Each tooth of a servo motor's stator needs an insulating end piece that guides its coil and carries the coil's connections. Heights are from the end of the iron, radii from the motor axis.

- Tooth 4.2 mm wide; bore radius 14; yoke from radius 23.6. A 1.5 mm hole at radius 24.2 locates the piece.
- Coil: 0.45 mm wire in layers of 0.46 mm on a 0.25 mm film, three layers deep at the bore end and seven at the yoke.
- Two 0.6 mm terminal pins, 24.5 mm from the axis along the tooth and 2 mm either side of its centreline. Coil ends are wound on them, then soldered.
- A ring-shaped board rests 4.4 mm above the iron, over the pins.
- The housings round it leave a radius of 26.
- Needed at both ends of twelve teeth, on 50,000 motors a year: 1.2 million.

Soldering beside the pins rules out the common nylons and polyesters, so it is moulded in glass-filled PPS.

A cap 0.8 mm thick covers the tooth's end, with edges rounded to 0.6 mm so the wire does not bend sharply. Two walls hold the coil. Three layers reach 0.8 + 0.25 + 3 × 0.46 = 2.4 mm, so the inner wall is 3 mm high. Seven layers reach 4.3 mm, so the outer one is 4.4 mm, which also puts the board at its height.

Round the pins the outer wall drops to 3 mm over a width of 7 mm, which leaves room for the wound wire under the board. A slit of 1 mm lets the start of the coil out at the bottom layer. The pins press into holes of 0.59 mm, 2 mm deep. A 1.38 mm peg locates the piece, and the winding then holds it. The same shape serves both ends of the tooth; one end simply gets no pins.

The model, in build123d:

```python
"""Tooth insulator. One shape for both ends of a tooth; the rear one gets the pins, and its outer wall carries the connection board."""

import math
from build123d import *

TOOTH_W = 4.2
YOKE_AT = 23.6
PEG_AT, PEG_D, PEG_L = 24.2, 1.5, 1.9
LINER_T = 0.25
LINER_AT = 15.1
CAP_T, CAP_EDGE, INSULATOR_D = 0.8, 0.6, 51.2
INNER_WALL_AT, INNER_WALL_W, INNER_WALL_H, OUTER_WALL_W, OUTER_WALL_H = 14.15, 6.4, 3, 11.4, 4.4
NOTCH_W, PIN_SEAT, WIRE_SLOT_W = 7, 3, 1  # the outer wall is lower round its two pins, and slit for the start of the wire
PIN_AT = (2, 24.5)
PIN_D = 0.6
PIN_IN = 2
PLASTIC_DRAFT = 1
DOWN = (Align.CENTER, Align.CENTER, Align.MAX)


def tan(angle):
    return math.tan(math.radians(angle))


PINS = [(s * PIN_AT[0], PIN_AT[1]) for s in (-1, 1)]  # start and finish


def outer_wall_outline():
    with BuildSketch() as outline:
        Circle(INSULATOR_D / 2)
        with Locations((0, YOKE_AT)):
            Rectangle(OUTER_WALL_W, 5, align=(Align.CENTER, Align.MIN), mode=Mode.INTERSECT)
    return outline.sketch


def wall_cuts():
    """The notch round the pins and the slit for the wire, seen along the tooth."""
    with BuildSketch(Plane.XZ.offset(1 - YOKE_AT)) as cuts:
        for width, floor in ((NOTCH_W, PIN_SEAT), (WIRE_SLOT_W, CAP_T + LINER_T)):
            flare = (OUTER_WALL_H + 1 - floor) * tan(PLASTIC_DRAFT)
            Polygon((-width / 2, floor), (width / 2, floor), (width / 2 + flare, OUTER_WALL_H + 1), (-width / 2 - flare, OUTER_WALL_H + 1), align=None)
    return cuts.sketch


with BuildPart() as insulator:
    with BuildSketch(Plane.XZ.offset(-INNER_WALL_AT - 0.5)) as cap:
        Rectangle(TOOTH_W, CAP_T, align=(Align.CENTER, Align.MIN))
        fillet(cap.vertices().group_by(Axis.Y)[-1], CAP_EDGE)
    extrude(amount=INNER_WALL_AT - YOKE_AT)
    with BuildSketch():
        with Locations((0, INNER_WALL_AT)):
            Rectangle(INNER_WALL_W, LINER_AT - INNER_WALL_AT, align=(Align.CENTER, Align.MIN))
    extrude(amount=INNER_WALL_H, taper=PLASTIC_DRAFT)
    extrude(outer_wall_outline(), amount=OUTER_WALL_H, taper=PLASTIC_DRAFT)
    extrude(wall_cuts(), amount=4, dir=(0, 1, 0), mode=Mode.SUBTRACT)
    with Locations(*[(*pin, PIN_SEAT) for pin in PINS]):
        Cylinder((PIN_D - 0.01) / 2, PIN_IN, align=DOWN, mode=Mode.SUBTRACT)
    with Locations((0, PEG_AT)):
        Cylinder(PEG_D / 2 - 0.06, PEG_L, align=DOWN)  # locates; the winding holds
    chamfer(insulator.faces().sort_by(Axis.Z)[0].edges(), 0.3)

result = insulator.part
```
